- Body of a robot's right hand; it holds four finger drives, the thumb's swing and a circuit board.
- Datum: tool flange face, z outward along the hand, x toward the palm, y toward the thumb.
- Wrist boss: 34 mm, z 6 to 18, four radial M3 threads at z 12, on the diagonals.
- Finger drives: 12 x 12 mm, 50 mm long behind the knuckle axis. Axes at x 2.5; y 29.25, 9.75, −9.75, −29.25; z 113, 115, 113, 111. M2 threads in the palm-side face, 22 and 36 mm behind the axis.
- Each fingertip is pushed back with 10 N, 75 mm beyond the axis.
- Thumb: swings 90° about x 0, y 18 on an 8 mm spindle, z 23 to 39; its arm fills z 27 to 35. Motor 10 x 12 x 20 mm above it.
- Board: 34 x 19 mm, near y −9, z 42.
- A separate lid closes the back.
- At most 100 mm wide. 50 a year.

So many pockets from different sides in one hand-sized body suit powder-printed PA12: it needs no tool and no draft.

Each finger drive slides in lengthwise from the front, into a pocket with 0.3 mm of play. Two M2 screws, sunk from the palm side, draw it against that wall. A push at the fingertip tilts the drive about its tail, so the front screw pulls with 10 × 125 / 28 = 45 N. Its head presses on 6.8 mm² of nylon, 7 MPa, with 2 mm of wall beneath it.

The thumb's arm swings in a slot from z 26.7 to 35.3. The spindle runs in 8.2 mm bores below and above the slot, so it is held on both sides of the load.

The back is open from z 23 on, so board, motor and leads go in from behind. A 34.2 mm socket fits over the wrist boss. The palm is 86 mm across, and its back edge runs on over the knuckles.

The model, in CadQuery:

```python
"""Right palm."""

import math
import cadquery as cq

CLEAR = {2: 2.4, 3: 3.4}
CAP_HEAD = {2: 3.8}
SUNK = 0.3  # radial screw heads lie this far under the skin
FINGER_SERVO_W = 12
FINGER_SERVO_L = 50
FINGER_SERVO_SCREWS = (-22, -36)
KNUCKLES = ((2.5, 29.25, 113), (2.5, 9.75, 115), (2.5, -9.75, 113), (2.5, -29.25, 111))
PALM_ROWS = ((6, 22, 22, 22, 2), (19, 22, 22, 22, 2), (34, 33, 19, 18, 2.6), (55, 40, 17, 16, 4), (80, 43, 16, 15, 5), (98, 42, 15, 14, 5), (120, 40, 14.5, 13, 5))  # z, half width, back, palm, fullness
PALM_END = ((20, 98), (2, 98), (-7.5, 106), (-8.5, 125), (20, 125))  # x, z: the back runs on over the knuckles
PALM_SPLIT, PALM_LID_Z, CUFF_D, CUFF_Z, ADAPTER_T = -10.7, 23, 34, 12, 6
THUMB_AXIS = (0, 18)
THUMB_ARM_Z = (27, 35)
SPINDLE_D = 8
SPINDLE_Z = (23, 39)
THUMB_HUB = 14
PALM_WINDOW = ((-1, 61), (4, 61), (4, 80), (6, 80), (6, 93), (-1, 93))  # x, z, on the thumb's side
HAND_BOARD, HAND_BOARD_AT, HAND_BOARD_SCREWS = (34, 19), (3, -9, 42), 28


def brick(x0, x1, y0, y1, z0, z1):
    return cq.Workplane("XY", origin=(x0, y0, z0)).box(x1 - x0, y1 - y0, z1 - z0, centered=False)


def outline_at(z, half, back, palm, n):
    """The outline across Z at z. n: 2 an ellipse, 6 nearly square."""
    edges = []
    for high in (-back, palm):
        turns = [k * math.pi / 400 for k in range(401)]
        rise = [abs(math.sin(t)) ** (2 / n) if 0 < k < 400 else 0 for k, t in enumerate(turns)]
        fine = [cq.Vector(high * r, half * math.copysign(abs(math.cos(t)) ** (2 / n), math.cos(t)), z) for t, r in zip(turns, rise)]
        run = [0]
        for a, b in zip(fine, fine[1:]):
            run.append(run[-1] + (b - a).Length)
        points = [fine[0]]
        for k in range(1, 12):
            s = run[-1] * k / 12
            i = sum(r <= s for r in run) - 1
            points.append(fine[i] + (fine[i + 1] - fine[i]) * ((s - run[i]) / (run[i + 1] - run[i])))
        points.append(fine[-1])
        speed = math.copysign(run[-1] / 12, high)
        ways = [cq.Vector(speed, 0, 0), cq.Vector(-speed, 0, 0)]
        edges.append(cq.Edge.makeSpline(points, tangents=ways, parameters=[float(k) for k in range(13)], scale=False))
    return cq.Wire.assembleEdges(edges)


def even(rows, count):
    """Rows at even steps, on curves that pass through the given ones and never overshoot them."""
    steps = [math.hypot(b[0] - a[0], max(abs(v - u) for u, v in zip(a[1:4], b[1:4]))) for a, b in zip(rows, rows[1:])]
    rates = [[(v - u) / h for u, v in zip(a, b)] for a, b, h in zip(rows, rows[1:], steps)]
    slopes = [rates[0], *([2 * p * q / (p + q) if p * q > 0 else 0 for p, q in zip(a, b)] for a, b in zip(rates, rates[1:])), rates[-1]]
    out = []
    for i in range(count):
        s, k = i * sum(steps) / (count - 1), 0
        while k < len(steps) - 1 and s > steps[k]:
            s, k = s - steps[k], k + 1
        t, h = s / steps[k], steps[k]
        out.append([(1 + 2 * t) * (1 - t) ** 2 * a + t * (1 - t) ** 2 * h * p + t * t * (3 - 2 * t) * b + t * t * (t - 1) * h * q
                    for a, b, p, q in zip(rows[k], rows[k + 1], slopes[k], slopes[k + 1])])
    return out


def palm_skin():
    return cq.Workplane(obj=cq.Solid.makeLoft([outline_at(*row) for row in even(PALM_ROWS, 40)]))


def cuff_socket():
    """The stepped bore for the cuff, with a lead-in at each step."""
    r, step, end = CUFF_D / 2 + 0.1, 18.5, 34
    line = [(0, ADAPTER_T - 2), (r + 0.5, ADAPTER_T - 2), (r + 0.5, ADAPTER_T), (r, ADAPTER_T + 0.5), (r, step),
            (6.5, step), (6, step + 0.5), (6, end), (0, end)]
    return cq.Workplane("XZ").polyline(line).close().revolve(360, (0, 0), (0, 1))


def finger_servo_room():
    """The servo slides in lengthwise, and its screws draw it onto the palm's side."""
    return (
        cq.Workplane("XY")
        .center(-0.15, 0)
        .rect(FINGER_SERVO_W + 0.3, FINGER_SERVO_W + 0.3)
        .extrude(-FINGER_SERVO_L - 1.5)
        .edges("|Z")
        .fillet(2)
    )


def cuff_screw():
    """A countersunk M3 clearance hole toward the z axis."""
    skin, r, sink = 22 - SUNK - 0.1, CLEAR[3] / 2, 6.72 / 2
    line = [(skin + 0.6, 0), (skin + 0.6, sink), (skin, sink), (skin - (sink - r), r), (skin - 6, r), (skin - 6, 0)]
    return cq.Workplane("XZ", origin=(0, 0, CUFF_Z)).polyline(line).close().revolve(360, (0, 0), (1, 0))


def make_right_palm():
    (tx, ty), (low, high), (bx, by, bz) = THUMB_AXIS, THUMB_ARM_Z, HAND_BOARD_AT
    half_l, half_w = HAND_BOARD[0] / 2 + 1, HAND_BOARD[1] / 2 + 0.5

    palm = (
        palm_skin()
        .cut(brick(-30, PALM_SPLIT, -50, 50, PALM_LID_Z, 130))
        .cut(cq.Workplane("XZ").polyline(PALM_END).close().extrude(50, both=True))
        .cut(cuff_socket())
    )
    room = finger_servo_room()
    for at in KNUCKLES:
        palm = palm.cut(room.translate(at))

    palm = (
        palm
        .cut(brick(-15, 4, -32, 32, 53, 66))  # for the leads
        .cut(brick(-15, 0, -28, 10, 48, 55))
        .cut(brick(-15, 0, -31, -7, 60, 92))
        .cut(brick(-15, 0, 7, 31, 60, 92))
        .cut(brick(bx - 20, bx, by - half_l, by + half_l, bz - half_w, bz + half_w))
        .cut(brick(bx - 1, bx + 2.2, by - 5, by + 5, bz - 8, bz - 4))  # for the socket's pins
        .cut(brick(-15, tx + 5.1, ty - 6.1, ty + 6.1, SPINDLE_Z[1] + 0.2, SPINDLE_Z[1] + 32))  # for the thumb's motor
        .cut(brick(tx - THUMB_HUB / 2 - 0.5, 40, ty - 13.5, 50, low - 0.3, high + 0.3))  # the thumb swings here
        .cut(brick(tx - 9.7, tx, ty + 1, 50, low - 0.3, high + 0.3))
        .cut(brick(0, 12.5, 0, ty, low + 2, high))  # for the thumb's lead
        .cut(cq.Workplane("XY", origin=(tx, ty, SPINDLE_Z[0] - 0.2)).circle(SPINDLE_D / 2 + 0.1).extrude(20))  # the spindle's journals, below and above the arm
        .cut(cq.Workplane("XZ", origin=(0, 50, 0)).polyline(PALM_WINDOW).close().extrude(15))
    )

    # the cuff's screws
    screw = cuff_screw()
    for angle in (45, 135, 225, 315):
        palm = palm.cut(screw.rotate((0, 0, 0), (0, 0, 1), angle))

    # the finger servos' screws, from the palm's side
    kx = KNUCKLES[0][0]
    seat_x = kx + FINGER_SERVO_W / 2 + 2
    servo_screws = [(y, z + s) for _, y, z in KNUCKLES for s in FINGER_SERVO_SCREWS]
    palm = palm.cut(cq.Workplane("YZ", origin=(kx, 0, 0)).pushPoints(servo_screws).circle(CLEAR[2] / 2).extrude(16))
    palm = palm.cut(cq.Workplane("YZ", origin=(seat_x, 0, 0)).pushPoints(servo_screws).circle((CAP_HEAD[2] + 0.5) / 2).extrude(8.6))

    # the board's and the lid's screws
    board_screws = [(by - HAND_BOARD_SCREWS / 2, bz), (by + HAND_BOARD_SCREWS / 2, bz)]
    lid_screws = [(-9, PALM_LID_Z + 5), (9, PALM_LID_Z + 5), (0, 90)]
    palm = palm.cut(cq.Workplane("YZ", origin=(bx, 0, 0)).pushPoints(board_screws).circle(1.7 / 2).extrude(6))
    return palm.cut(cq.Workplane("YZ", origin=(PALM_SPLIT, 0, 0)).pushPoints(lid_screws).circle(1.7 / 2).extrude(6))


result = make_right_palm()
```
